- Four of these per machine, 600 a year, stiffen the corners of a therapy machine's stand.
- Each sits in a square inside corner between two aluminium profiles. Both faces are 20 mm wide or more, each with a 6 mm slot along it that takes M5 slot nuts.
- The profiles' own end screws carry the corner's bending. This piece keeps the corner from slipping, with 77 N along one face: half of a patient's 154 N push, shared by two uprights.
- Screws are M5 with heads 9.5 mm across, driven square to each face.
- Indoors, wiped down daily.

A strip of 3 mm S235, bent once, does this job without a tool of its own. I make it 18 mm wide, so it stays inside a 20 mm face, and 39 mm long on each leg.

Each leg gets two 5.5 mm holes, 13 and 32 mm from the outer corner. Two screws in one slot keep the leg from swivelling. The first can't sit much closer: its head reaches to 8.25 mm, and the inside bend, of 3 mm radius, ends at 6 mm. The holes are drilled after bending, so they keep their distance from the corner.

The 77 N acts about 11.5 mm from the first screw, which gives 0.9 N m. On 18 × 3 mm (27 mm³) that is 33 MPa. The free corners are rounded to 2 mm for the hands that wipe them, and zinc plating keeps off rust.

CAD program (CadQuery, mm):

```python
"""Long angle."""

import cadquery as cq

ANGLE_T, ANGLE_W, ANGLE_END, ANGLE_HOLES = 3, 18, 7, (13, 32)
CLEARANCE = {3: 3.4, 4: 4.5, 5: 5.5, 6: 6.6, 8: 9}

holes = ANGLE_HOLES

leg = holes[-1] + ANGLE_END
places = [(d, 0) for d in holes]

angle = (
    cq.Workplane("XY")
    .moveTo(leg, 0)
    .lineTo(leg, ANGLE_T)
    .lineTo(2 * ANGLE_T, ANGLE_T)
    .tangentArcPoint((ANGLE_T, 2 * ANGLE_T), relative=False)
    .lineTo(ANGLE_T, leg)
    .lineTo(0, leg)
    .lineTo(0, 2 * ANGLE_T)
    .tangentArcPoint((2 * ANGLE_T, 0), relative=False)
    .close()
    .extrude(ANGLE_W / 2, both=True)
    .edges("(>X and |Y) or (>Y and |X)")
    .fillet(2)
)
angle = (
    angle.copyWorkplane(cq.Workplane("XZ"))
    .pushPoints(places)
    .hole(CLEARANCE[5], ANGLE_T)
    .copyWorkplane(cq.Workplane("YZ", origin=(ANGLE_T, 0, 0)))
    .pushPoints(places)
    .hole(CLEARANCE[5], ANGLE_T)
)

result = angle
```
